- Datum: centre line and lower edge of the window in the rear wall of a mower's electronics box.
- Job: cover the window, carry the fan and stop button, and let cooling air through.
- Window: 536 × 108 mm, in a flat face that runs from 20 below the datum to 126 above. The box is 599 mm wide outside.
- Threads, M6: 283 mm either side at 9 and 99 up; the electronics shelf's at 120 either side, 34 up.
- Fan: 80 mm, 215 to the right, 54 up, with screws on a 71.5 mm square. A matching air outlet sits to the left. Each gets a louvred filter cover outside, 88 mm square, with screws on the same square.
- Stop button: 22 mm body, centred, 84 up; people hit it hard.
- Batteries leave below: keep 340 mm of width clear up to 8 above the datum. Their door shuts this way with a tongue, 351 mm wide, that stands behind the hatch up to 14 above the datum.
- Rain; 300 a year.

It has to come off often, so it should be light and stiff: 1.5 mm DC01, laser-cut, with a 21 mm flange folded at each end. The flanges reach round the box's sides with 1.5 mm to spare, stiffen the sheet and keep rain off the joint. The hatch is 138 mm high, so it laps the window by 14 mm above and, on either side of the batteries' notch, by 16 below.

Six M6 holes take the screws. The two shelf screws also hold the sheet's middle when the button is struck. Each air opening is a set of seven 6 mm slots inside a 78 mm circle, about 26 cm² in all, which keeps fingers from the fan; the filter covers keep the rain out. A 348 mm notch in the lower edge, 24 mm high, leaves the batteries their way out. It rises 8 mm into the window; the battery door's tongue closes that gap and goes 6 mm further up behind the hatch.

The part in CadQuery (millimetres):

```python
"""Hatch, in the mower's coordinates: +x is the front, -y the right side, z up. The brief's datum lies at x = -490, y = 0, z = 276."""

import math
import cadquery as cq

SIDES = (-1, 1)  # right, left
CLEAR = {3: 3.4, 4: 4.5, 5: 5.5, 6: 6.6, 8: 9, 10: 11, 12: 13}
WALL_Y = 305
WALL_T = 4
INNER_Y = WALL_Y - WALL_T
SHIM_T = 1.5
BOX_Y = INNER_Y - SHIM_T
COVER_T = 1.5
BOX_REAR = -490
HATCH_Z = (260, 398)
HATCH_LAP = 21
DOOR_OPENING = (176, 284)
HATCH_SCREWS = [(s * 283, z) for s in SIDES for z in (285, 375)]
FAN_AT = (-215, 330)
FAN_HOLES = 71.5
STOP_AT = (0, 360)
SHELF_Z = 294
SHELF_BOLT_Y = 120
SHELF_BOLT_Z = SHELF_Z + 16


def folded_block(x, half_width, r):
    """A block from x towards the front, as high as the hatch, with its rear upright edges rounded."""
    return (
        cq.Workplane("XY", origin=(x, 0, HATCH_Z[0]))
        .box(HATCH_LAP, 2 * half_width, HATCH_Z[1] - HATCH_Z[0], centered=(False, True, False))
        .edges("|Z and <X")
        .fillet(r)
    )


def holes(places, d):
    """Cutters for through holes in the sheet, at (y, z) places."""
    return rear.pushPoints(places).circle(d / 2).extrude(4)


FAN_CORNERS = [(a * FAN_HOLES / 2, b * FAN_HOLES / 2) for a in SIDES for b in SIDES]
VENT_SCREWS = [(side * FAN_AT[0] + u, FAN_AT[1] + v) for side in (1, -1) for u, v in FAN_CORNERS]  # the fan's four first
LAP_Y = BOX_Y + 2 * COVER_T

face = BOX_REAR - COVER_T
rear = cq.Workplane("YZ", origin=(face - 1, 0, 0))

hatch = folded_block(face, LAP_Y, 2 * COVER_T).cut(folded_block(BOX_REAR, LAP_Y - COVER_T, COVER_T))
hatch = hatch.cut(holes(HATCH_SCREWS + [(s * SHELF_BOLT_Y, SHELF_BOLT_Z) for s in SIDES], CLEAR[6]))
hatch = hatch.cut(
    rear.pushPoints([(0, HATCH_Z[0])])
    .rect(2 * DOOR_OPENING[0] - 4, 2 * (DOOR_OPENING[1] - HATCH_Z[0]))
    .extrude(4)
    .edges("|X")
    .fillet(4)
)  # the batteries' way
hatch = hatch.cut(holes(VENT_SCREWS, CLEAR[4]))
hatch = hatch.cut(holes([STOP_AT], 22.5))
for k in range(-3, 4):  # the fan on the right blows filtered air in, so that it leaves by every gap and on the left
    hatch = hatch.cut(
        rear.pushPoints([(s * FAN_AT[0], FAN_AT[1] + 10 * k) for s in SIDES])
        .slot2D(2 * math.sqrt(38 ** 2 - (10 * k) ** 2) // 1, 6)
        .extrude(4)
    )

result = hatch
```
